This shaft joins a propeller and its rotor cap to two ball bearings in a quadcopter motor that turns at up to 10,400 rpm outdoors. From the lower face of the lower bearing, the bearings (bore 6 mm) lie at 0 to 5 and 24.5 to 29.5 mm. A 0.2 mm shim and an O-ring of 1 mm cord, squeezed to 0.75 mm, follow. The cap has a 6.5 mm bore and rests on the shaft at 31.6 mm; its top, at 36.5 mm, carries a propeller hub 10 mm thick with a 6 mm bore. An M6 lock nut, 9 mm high, clamps hub and cap with 2 kN. Below, an M3 x 8 screw and a 0.8 mm washer hold the shaft against 83 N of thrust. Cap and hub pass the torque between themselves. The yearly need is 1,600.

No drive torque passes here, so fits and clamping set the shape. I turn it from 420 stainless, which hardens and resists damp, then harden it and grind the fits.

The journal is 5.99 mm, so it slides through both bearings by hand. A 10 mm collar begins at 30.45 mm, which gives the O-ring its 0.75 mm, and ends at 31.6 mm, where the cap rests. The nut's 2 kN tries to shear this 1.15 mm collar off the core: 2,000 / (π x 6 x 1.15) = 92 MPa.

Above it, a 6.52 mm seat presses into the cap with 0.02 mm of interference. The rest is a 6 mm stud with M6 thread on its last 13.5 mm only. That leaves 7.5 mm of plain stud inside the hub to centre the propeller, and 2 mm showing above the nut.

The lower end is tapped M3, 8.5 mm deep, for a screw that enters 7.2 mm. A centre hole in the top end supports grinding. The lower end needs a second one, as I can't grip the journal there while I grind it, and the M3 hole's bare mouth would be a sharp edge. So that mouth has a 60° countersink 4 mm wide, which leaves the washer a ring 0.7 mm wide to rest on, and the screw 5.9 mm of full thread.

The part in CadQuery (millimetres):

```python
"""Motor shaft."""

import math
import cadquery as cq

COLUMN_H = 30.5
BEARING_BORE = 6
JOURNAL_PLAY = 0.01
JOURNAL_D = BEARING_BORE - JOURNAL_PLAY
LOW_BEARING_Z, LEAD_IN = 1, 0.3
STATOR_H = 18
STATOR_Z = 11
SPIGOT_H = 2
CAP_Z = STATOR_Z + STATOR_H + SPIGOT_H  # the cap's outer shoulder, over the motor's mounting face, which lies 1 mm below the lower bearing; CAP_CEILING and CAP_SEAT_H run from this shoulder
CAP_CEILING = 1.6
CAP_SEAT_H = 6.5
SEAT_Z = CAP_Z + CAP_SEAT_H
ORING_GAP = 0.75
SHIM_T = 0.2
SHAFT_Z = LOW_BEARING_Z  # heights of the shaft run from its lower end
SHAFT_D = 6
SHAFT_L = 57.5
SHAFT_EDGE = 0.7
COLLAR_D, SHAFT_SEAT_D, SHAFT_PRESS = 10, 6.5, 0.02
SHAFT_TAP, SHAFT_DRILL, CENTRE_D = 8.5, 10.5, 2.5
TAP_CENTRE_D = 4  # the M3 hole's mouth is the lower centre for grinding
COLLAR_Z = COLUMN_H + SHIM_T + ORING_GAP - SHAFT_Z
SHAFT_SEAT_Z = CAP_Z + CAP_CEILING - SHAFT_Z
SHAFT_SEAT_END = SEAT_Z - SHAFT_Z - 0.5

r, journal, seat = SHAFT_D / 2, JOURNAL_D / 2, (SHAFT_SEAT_D + SHAFT_PRESS) / 2
shaft = (
    cq.Workplane("XZ")
    .polyline([
        (0, 0), (journal - LEAD_IN, 0), (journal, LEAD_IN), (journal, COLLAR_Z),
        (COLLAR_D / 2, COLLAR_Z), (COLLAR_D / 2, SHAFT_SEAT_Z), (seat, SHAFT_SEAT_Z), (seat, SHAFT_SEAT_END - 0.7), (r, SHAFT_SEAT_END),
        (r, SHAFT_L - SHAFT_EDGE), (r - SHAFT_EDGE, SHAFT_L), (CENTRE_D / 2, SHAFT_L), (0, SHAFT_L - CENTRE_D / 2 * math.sqrt(3))])
    .close()
    .revolve(360, (0, 0, 0), (0, 1, 0))
    .faces("<Z").workplane(origin=(0, 0, 0))
    .hole(2.5, SHAFT_DRILL)
    .faces("<Z").workplane(origin=(0, 0, 0))
    .cskHole(3, TAP_CENTRE_D, 60, SHAFT_TAP)
)

result = shaft
```
